400,000 a year, four in each robot vacuum: a holder for the sensor that looks down for stairs. An infrared lamp shines at the floor and a receiver beside it sees the reflection. If light crosses over inside, the robot believes there is floor where there is none.

Heights are from the floor. The chassis has an upright hole, open from 10 to 20 mm, of 8.6 x 16.6 mm at the bottom and 0.2 mm less at the top. Its lower edge isn't level all round: beyond 146 mm from the robot's centre the underside slopes up at 32 degrees. At the two holes near the flanks the edge rises to 15.1 mm at the outermost corner, which is on the post's side. A post beside its long side, 9 mm from the hole's centre, ends at 21.5 mm and takes a 2.2 mm screw. The sensor board lies on top of your part at 23.5 mm, and the same screw holds it. Lamp and receiver hang under the board, 7.4 mm apart along the hole. Each looks out through its own infrared-passing disc, 5 mm across and 1 mm thick. The discs must be out of reach of carpet and sills. Expect dust and wiping.

Crosstalk is the fault to design out, so lamp and receiver get separate rooms in an opaque block. Carbon-black ABS stops infrared, and moulding suits a small part with two deep pockets.

The block is 8 x 16 mm, which leaves 0.2 to 0.4 mm a side in the hole. Walls of 1.3 mm leave each room 5.4 x 6 mm. The wall between them starts at 1.4 mm and runs right down to the lower face, so light can't pass from disc to disc either; between the disc seats it is 2.2 mm thick.

Each disc is glued from below into a 5.2 mm seat, against a ledge with a 3.8 mm opening. It sits 0.2 mm inside the face. The face itself ends at 14 mm, 4 mm above the lowest edge of the chassis hole. At the two flank holes that alone is not enough: over the block's outermost corner the underside has risen to 14.9 mm, so a plain corner would stand 0.9 mm proud, where carpet and sills can catch it. Both lower corners on the ear's side therefore have a bevel 1.2 mm high, sloping at 32 degrees like the underside, which keeps them 0.3 mm inside it. One serves the left flank and the other the right, so all four housings are alike. Each bevel leaves at least 0.58 mm of face beside the disc's seat. The discs there lie at least 0.9 mm inside the underside.

A 2 mm ear at the top rests on the post, and one screw clamps board and housing together.

The part in OpenSCAD (millimetres):

```openscad
// Cliff housing. Opaque: lamp and eye each have a room and a pane of their own, and the wall between them runs down to the face.

$fn = 96;

DRAFT = 0.6;
SMALL_CLEAR = 2.4;
HANDS = [1, -1];  // left, right
CLIFF_L = 16;
CLIFF_W = 8;
CLIFF_EAR = -9;
CLIFF_LOW = 14;
CLIFF_TOP = 23.5;
CLIFF_EYE = 3.7;
PANE_D = 5;
PANE_T = 1;

floor_z = CLIFF_LOW + PANE_T + 1.2;
eps = 0.01;

// A block with rounded corners that has its full size at z0 and narrows by the draft down to z1.
module prism(length, width, r, z0, z1) {
    h = z0 - z1;
    hull()
        for (x = [-1, 1], y = [-1, 1])
            translate([x * (length / 2 - r), y * (width / 2 - r), z1])
                cylinder(h = h, r1 = r - h * tan(DRAFT), r2 = r);
}

module ear() {
    translate([0, 0, CLIFF_TOP - 2])
        linear_extrude(2)
            hull()
                for (x = [CLIFF_EAR, -3])
                    translate([x, 0]) circle(d = 6);
}

module bevel() {
    rotate([90, 0, 0])
        linear_extrude(12, center = true)
            polygon([[4.65, CLIFF_LOW - 1], [10.25, CLIFF_LOW - 1], [10.25, CLIFF_LOW + 2.5]]);
}

// The room, its window and the seat of its pane
module eye() {
    prism(5.4, 6, 0.5, CLIFF_TOP + eps, floor_z);
    translate([0, 0, CLIFF_LOW - eps]) {
        cylinder(h = floor_z - CLIFF_LOW + 2 * eps, d = PANE_D - 1.2);
        cylinder(h = PANE_T + 0.2 + eps, d = PANE_D + 0.2);
    }
}

difference() {
    union() {
        prism(CLIFF_W, CLIFF_L, 1.5, CLIFF_TOP, CLIFF_LOW);
        ear();
    }
    // Bevels of 32 degrees that keep the outermost corner inside the sloping underside, one for each flank
    for (hand = HANDS)
        rotate([0, 0, hand * 124]) bevel();
    for (hand = HANDS)
        translate([0, hand * CLIFF_EYE, 0]) eye();
    translate([CLIFF_EAR, 0, CLIFF_TOP - 2 - eps])
        cylinder(h = 2 + 2 * eps, d = SMALL_CLEAR);
}
```
